A rotor blade on our unmanned helicopter has to change pitch while it pulls outward with 5.6 kN. This part joins the blade to the spindle that it swivels on. There are four on a craft, 100 a year.

Distances run outward from the rotor's centre, in mm:
- 15 mm spindle with ball bearings 15 × 28 × 7 at 26 to 33 and 76 to 83
- a 28 mm support washer at 83 to 85, then a thrust bearing 28 across to 94; the pull goes into them through the outer ball bearing's outer ring
- the spindle's end bolt, 24 across over its washer, reaches 105
- blade root 29 thick over its washers, on an 8 mm bolt at 135; it swings ±4° about the bolt and needs a stop face at 108
- a pitch lever on a flat 16 below the axis, two M4 at 40 and 66
- salt air

Most of this part is round and on one axis, so I turn it from 7075-T6 and then mill the fork and flats. The two 28 mm seats are bored with a 22 mm bore between them. The step at 76 pushes on the outer bearing ring and carries the whole pull. The ring's face touches it only from about 25 mm across to its rounded edge at 27.4, so 5,600 / 99 mm² = 57 MPa, which 7075-T6 bears easily.

The neck is 36 mm across and widens to 40 at the fork. A 29 mm slot from 108 outward takes the blade root, and its floor is the stop for the swing. Flats 37 mm apart give the bolt's head and nut a square seat and leave cheeks 4 mm thick. Beside the bolt hole the two cheeks keep about 113 mm² between them, so they see 50 MPa. The lever's flat leaves 5 mm of wall over the bore, enough for M4 threads right through.

Bare 7075-T6 pits in salt air, and cracks start at the pits, so the finished grip is anodised black. The bearing seats' size is the one after anodising.

The model, in build123d:

```python
"""Blade grip. z runs outward from the rotor's centre, and x points down, along the blade bolt."""

from collections import namedtuple
from build123d import *

UP = (Align.CENTER, Align.CENTER, Align.MIN)
X = Vector(1, 0, 0)
PITCHES = {3: 0.5, 4: 0.7, 5: 0.8, 6: 1, 8: 1.25, 10: 1.5, 12: 1.75, 14: 1.5}  # ISO coarse threads, and the fine M14 x 1.5
Bore = namedtuple("Bore", "at along d depth kind", defaults=("",))


def facing(at, z, x=None):
    return Plane(origin=at, x_dir=x, z_dir=z).location


def stepped(start, *steps):
    """(diameter, z) points of a stepped shaft or bore from z = start; each step is (diameter, z where it ends)."""
    starts = [start, *[z for d, z in steps]]
    return [p for (d, z), z0 in zip(steps, starts) for p in ((d, z0), (d, z))]


def profile(outside, inside=None, edge=0.5, plain=()):
    """The (radius, z) section of a turned piece, with a lead-in chamfer on every outside corner but the plain ones and those of a circlip's groove."""
    inside = inside or [(0, outside[0][1]), (0, outside[-1][1])]
    corners, section = [Vector(d / 2, z) for d, z in [*outside, *reversed(inside)]], []
    for k, p in enumerate(corners):
        far_before, before, after, far_after = (corners[(k + step) % len(corners)] for step in (-2, -1, 1, 2))
        a, b = before - p, after - p
        size = min(edge, a.length / 2.5, b.length / 2.5)
        groove = any(side.length < 1.6 and (far - near).length < 2.2 for side, near, far in ((a, before, far_before), (b, after, far_after)))
        sharp = p.X and size > 0.15 and not groove and (2 * p.X, p.Y) not in plain and b.normalized().cross(a.normalized()).Z > 0.95
        section += [p + a.normalized() * size, p + b.normalized() * size] if sharp else [p]
    return [(p.X, p.Y) for p in section]


def turned(section, mode=Mode.ADD, at=Plane.XY):
    with BuildSketch(Plane(at.origin, at.x_dir, -at.y_dir)) as half:
        Polygon(*section, align=None)
    revolve(half.sketch, Axis(at.origin, at.z_dir), mode=mode)


def drilled(holes):
    tools = []
    for h in holes:
        r, core = h.d / 2, (h.d - PITCHES.get(h.d, 0)) / 2
        mouth = [(r + 0.5, -0.2), (r + 0.5, 0), (r, 0.5)] if h.kind == "seat" else [(r, -0.2)]
        foot = {"tap": [(core, h.depth), (core, h.depth + 3 * PITCHES.get(h.d, 0))], "ream blind": [(r - 0.1, h.depth), (r - 0.1, h.depth + 1.5)],
                "ream to floor": [(0.2, h.depth + 0.2 * h.d)]}.get(h.kind, [])
        line = [(0, -0.2), *mouth, (r, h.depth), *foot]
        half = Face(Wire.make_polygon([(a, 0, b) for a, b in [*line, (0, line[-1][1])]]))
        tools.append(facing(h.at, h.along) * Solid.revolve(half, 360, Axis.Z))
    add(tools, mode=Mode.SUBTRACT)


GRIP_BEARING = (15, 28, 7)
GRIP_START, GRIP_BORE, GRIP_NECK, GRIP_D, GRIP_END, BLADE_BOLT = 26, 22, 36, 40, 149, 135
OUTER_BEARING_X, THRUST_SEAT, FORK_START, FORK_GAP, FORK_FLATS = 76, 2, 108, 29, 37
THRUST_X = OUTER_BEARING_X + GRIP_BEARING[2] + THRUST_SEAT
HORN_FLAT = 16
HORN_SCREWS = (40, 66)
GRIP_SEAT = GRIP_BEARING[1] - 0.01  # M7
GRIP = profile([(GRIP_NECK, GRIP_START), (GRIP_NECK, 75), (GRIP_D, 90), (GRIP_D, GRIP_END - 6), (GRIP_D - 5, GRIP_END)],
               [*stepped(GRIP_START, (GRIP_SEAT, GRIP_START + GRIP_BEARING[2]), (GRIP_BORE, OUTER_BEARING_X), (GRIP_SEAT, THRUST_X - THRUST_SEAT)), *stepped(THRUST_X, (FORK_GAP - 0.5, GRIP_END))],
               0.3, [(GRIP_BORE, OUTER_BEARING_X)])
GRIP_HORN_TAPS = [Bore((HORN_FLAT, 0, z), -X, 4, HORN_FLAT - GRIP_BORE / 2 + 1, "tap through") for z in HORN_SCREWS]
GRIP_BOLT_HOLE = Bore((FORK_FLATS / 2, 0, BLADE_BOLT), -X, 8.1, FORK_FLATS)
HORN_SEAT = (GRIP_START - 1, HORN_SCREWS[1] + 7)

with BuildPart() as grip:
    turned(GRIP)
    with Locations((0, 0, FORK_START)):
        Box(FORK_GAP, 2 * GRIP_D, GRIP_END, align=UP, mode=Mode.SUBTRACT)
    Box(FORK_FLATS, 2 * GRIP_D, 4 * GRIP_END, mode=Mode.INTERSECT)
    with Locations((HORN_FLAT, 0, HORN_SEAT[0])):
        Box(10, GRIP_D, HORN_SEAT[1] - HORN_SEAT[0], align=(Align.MIN, Align.CENTER, Align.MIN), mode=Mode.SUBTRACT)
    drilled([*GRIP_HORN_TAPS, GRIP_BOLT_HOLE])

result = grip.part
```
